- Datum (mm): centre of a terminal block x=0, y=0, +y rearward; z=0 lies 0.1 above the floors of its wire slots.
- Job: pressed on by hand after wiring, it keeps eight wires down in their slots and covers them.
- Slots: 1.2 wide down to z=0.8, then narrowing to a pinch, 0.9 wide from z=0.5 down, that grips the insulation; at y=±2 and ±6, through post rows at x=±3.1–7.3. Post tops at z=5.1.
- Terminals in the slots: 0.5 thick, at x=±5.3, up to z=3.1.
- Wires: insulation 0.9–1.1.
- Cable: jacket up to 6.2, entering between the rows from the rear, its top at z=4.7.
- Lugs on the posts: 1.8 wide, out to x=±7.75, square undersides at z=3.2; left at y=4, right at y=-4.
- Groove in the right row only: y=4, 1.5 wide, from x=6.7 outward.
- Room: nothing ahead of y=-9.1; neighbouring jacks at 19 pitch.
- V-0. Yearly need: 2,000,000.

To snap on by hand the cap needs skirts that give, so it is moulded in V-0 polycarbonate. Each skirt has a window whose sill springs in under a lug, with an overlap of about 0.32. The roof is thinned by 0.45 over each row to let the skirts spread. The sills have 0.3 of room below the lugs, so the cap still shuts over 1.1 wire. The windows open upward, so a two-plate mould needs no slides.

Four ribs, 1.1 thick, enter the slots and straddle the terminals through 1.1 gaps. They end 1.0 above the slots' floors and keep the wires from climbing out.

Behind the first rib, a vault 6.8 wide and up to z = 5.6 passes the 6.2 jacket. It must face the rear, but the diagonal lugs would accept the cap reversed. A 1.1 wide key on the right skirt finds the groove only the right way round.

At 17 wide the cap leaves 2 between neighbours.

CAD program (CadQuery, mm):

```python
"""Cap."""

import cadquery as cq
from math import radians, sqrt, tan

DRAFT, SHUT_OFF = 0.5, 3  # on walls, and where the halves of a mould shut on each other
LEAN, SHUT_LEAN = tan(radians(DRAFT)), tan(radians(SHUT_OFF))
PLAY = 0.1
WALL = 1.1
EDGE_R = 0.3
SLOT_PITCH = 4.0
ROW_X = 5.3
# These two heights run up from the underside of the jack's nose, 9.8 below z=0 of the cap
POST_TOP = 14.9
LUG_Z = 13.0
KEY_X = 6.8
KEY_W = 1.1
CAP_W, CAP_L, CAP_H, CAP_CROWN, CAP_ROOM, BEVEL_L = 17.0, 18.0, 6.7, 0.5, 5.1, 2.2
SKIRT_TIP, SKIRT_LEAD = 0.6, 1.0
SKIRT_T, STUFFER_T = 1.05, 1.1  # thick enough to fill
SCOOP_W, SCOOP_DEEP = 7.6, 1.9
GRIP_X, GRIP_L, GRIP_R, GRIP_AXIS = 5.1, 10.4, 0.7, 7.3
CAP_WINDOW_W, PAD_W, PAD_H = 2.1, 1.8, 1.9
STUFFER_Z, STUFFER_GAP, ARCH_W, ARCH_TOP = 0.9, 1.1, 6.8, 3.1
HINGE_DEEP, VAULT_TOP = 0.45, 5.6
SILL_ROOM = 0.3  # under the lugs, so that the cap snaps shut over thick wires
CAP_SILL = LUG_Z - SILL_ROOM - (POST_TOP - CAP_ROOM)
SLOT_YS = [(k - 1.5) * SLOT_PITCH for k in range(4)]
ROWS = {-ROW_X: (8, 7, 4, 5), ROW_X: (1, 2, 3, 6)}  # pins from front to rear
LUGS = [(-1, SLOT_PITCH), (1, -SLOT_PITCH)]  # side, and place along the row
SIDES = (-1, 1)


def mirrored(*half):
    """The corners of a symmetric outline, from those of its right half."""
    return [*half, *[(-x, *rest) for x, *rest in reversed(half)]]


SKIRT_X = CAP_W / 2 - SKIRT_T - PLAY / 2  # inside, under the roof
CAP_INSIDE, CAP_MOUTH = (mirrored((CAP_W / 2 - SKIRT_TIP, 0), (SKIRT_X + lean, SKIRT_LEAD), (SKIRT_X, CAP_ROOM))
                         for lean in (PLAY / 2, (CAP_ROOM - SKIRT_LEAD) * SHUT_LEAN))
VAULT = mirrored((ARCH_W / 2 + PLAY, 0), (ARCH_W / 2, VAULT_TOP, ARCH_W / 2 - PLAY))


def across(y):
    """A workplane across the jack; a negative amount extrudes to the rear."""
    return cq.Workplane("XZ", origin=(0, y, 0))


def outline(*corners):
    """A polygon; a third number rounds that corner."""
    points = [c[:2] for c in corners]
    shape = cq.Sketch().polygon([*points, points[0]])
    for x, y, radius in (c for c in corners if len(c) > 2):
        shape = shape.vertices(cq.selectors.NearestToPointSelector((x, y, 0))).fillet(radius).reset()
    return shape


def make_stuffer():
    """A rib of the cap: it straddles two terminals, holds their wires down in the slots' pinch and arches over the channel."""
    reach, gap = CAP_W / 2 - SKIRT_TIP, STUFFER_GAP / 2
    plate = (
        across(STUFFER_T)
        .moveTo(0, (STUFFER_Z + CAP_ROOM) / 2)
        .rect(2 * reach, CAP_ROOM - STUFFER_Z)
        .extrude(2 * STUFFER_T)
    )
    for x in ROWS:
        slot = outline(*[(x + u, z) for u, z in mirrored((gap + PLAY, STUFFER_Z), (gap, CAP_ROOM))])
        plate = plate.cut(across(STUFFER_T).placeSketch(slot).extrude(2 * STUFFER_T))
    arch = (
        across(STUFFER_T)
        .moveTo(-ARCH_W / 2, STUFFER_Z)
        .threePointArc((0, ARCH_TOP), (ARCH_W / 2, STUFFER_Z))
        .close()
        .extrude(2 * STUFFER_T)
    )
    plate = (
        plate.cut(arch)
        .edges("|Y").edges("<Z")
        .filter(lambda e: abs(e.Center().x) < reach - PLAY)
        .fillet(EDGE_R)
    )
    drafted = (
        cq.Workplane("YZ", origin=(-CAP_W / 2, 0, 0))
        .placeSketch(outline(*mirrored((STUFFER_T / 2 - CAP_ROOM * LEAN, 0), (STUFFER_T / 2, CAP_ROOM))))
        .extrude(CAP_W)
    )
    return plate.intersect(drafted)


def cap_windows():
    """A window in each skirt, open to the top, whose sill snaps under a lug of the block."""
    width, spread = CAP_W - 2 * SKIRT_X, 2 * CAP_H * SHUT_LEAN
    windows = cq.Workplane("XY")
    for side, place in LUGS:
        windows = windows.union(
            cq.Workplane("XY", origin=(side * CAP_W / 2, place, CAP_SILL))
            .rect(width, CAP_WINDOW_W)
            .workplane(offset=CAP_H)
            .rect(width + spread, CAP_WINDOW_W + spread)
            .loft(ruled=True)
        )
    return windows


x, y, lean = CAP_W / 2, CAP_L / 2, CAP_H * LEAN

# Crowned roof with bevelled ends
cap = (
    across(y)
    .moveTo(lean - x, CAP_H)
    .lineTo(-x, 0)
    .lineTo(x, 0)
    .lineTo(x - lean, CAP_H)
    .threePointArc((0, CAP_H + CAP_CROWN), (lean - x, CAP_H))
    .close()
    .extrude(CAP_L)
    .edges("|Y").edges(">Z")
    .fillet(EDGE_R)
)
bevelled = outline(*mirrored((y, 0), (y - lean, CAP_H - PLAY, EDGE_R), (y - BEVEL_L, CAP_H + CAP_CROWN + PLAY)))
cap = cap.intersect(cq.Workplane("YZ", origin=(-CAP_W, 0, 0)).placeSketch(bevelled).extrude(2 * CAP_W))

# Two skirts with lead-ins
cap = cap.cut(across(y).placeSketch(outline(*CAP_INSIDE)).extrude(CAP_L))

# Their inner edges lean at both ends, where the mould shuts
for side in SIDES:
    cap = cap.cut(across(side * y + EDGE_R).placeSketch(outline(*CAP_MOUTH)).extrude(2 * EDGE_R))

# A rib for each pair of slots
stuffer = make_stuffer()
for place in SLOT_YS:
    cap = cap.union(stuffer.translate((0, place, 0)))

# Behind the first rib, a vault passes the cable's jacket and its pairs
cap = cap.cut(across(SLOT_YS[1] - STUFFER_T).placeSketch(outline(*VAULT)).extrude(-CAP_L))

# A key on the right skirt lets it start only with the vault to the rear
key_l, key_h = x - SKIRT_TIP - KEY_X, CAP_ROOM - SKIRT_LEAD
key = (
    cq.Workplane("XY", origin=((x - SKIRT_TIP + KEY_X) / 2, SLOT_PITCH, CAP_ROOM))
    .rect(key_l, KEY_W)
    .workplane(offset=-key_h)
    .rect(key_l - 2 * key_h * LEAN, KEY_W - 2 * key_h * LEAN)
    .loft(ruled=True)
)
cap = cap.union(key)

# The roof is thinned over each row, so that the skirts spread under a thumb's push
hinges = (
    cq.Workplane("XY", origin=(0, 0, CAP_ROOM))
    .pushPoints([(row, 0) for row in ROWS])
    .rect(STUFFER_GAP, CAP_L - 2 * WALL)
    .extrude(HINGE_DEEP)
    .edges("|Z")
    .fillet(EDGE_R)
)
cap = cap.cut(hinges)

# Round-ended pad in front of the first rib
pad = outline(*mirrored((PAD_W / 2 - PLAY, CAP_ROOM - PAD_H, PAD_W / 3), (PAD_W / 2, CAP_ROOM)))
cap = cap.union(across(SLOT_YS[0]).placeSketch(pad).extrude(SCOOP_DEEP))

# Round cable relief at each end
radius = (SCOOP_W ** 2 / 4 + SCOOP_DEEP ** 2) / (2 * SCOOP_DEEP)
relief_h = CAP_H + CAP_CROWN + PLAY
for side in SIDES:
    relief = cq.Solid.makeCone(
        radius, radius + relief_h * LEAN, relief_h, cq.Vector(0, side * (y - SCOOP_DEEP + radius), 0)
    )
    cap = cap.cut(cq.Workplane(obj=relief))

# Finger grooves
straight, bend = GRIP_L / 2 - GRIP_R, GRIP_R * sqrt(0.5)
for side in SIDES:
    groove = (
        cq.Workplane("XY", origin=(side * GRIP_X, 0, GRIP_AXIS))
        .moveTo(0, -GRIP_L / 2)
        .threePointArc((-bend, -straight - bend), (-GRIP_R, -straight))
        .lineTo(-GRIP_R, straight)
        .threePointArc((-bend, straight + bend), (0, GRIP_L / 2))
        .close()
        .revolve(360, (0, 0, 0), (0, 1, 0))
    )
    cap = cap.cut(groove)

cap = cap.cut(cap_windows())

result = cap
```
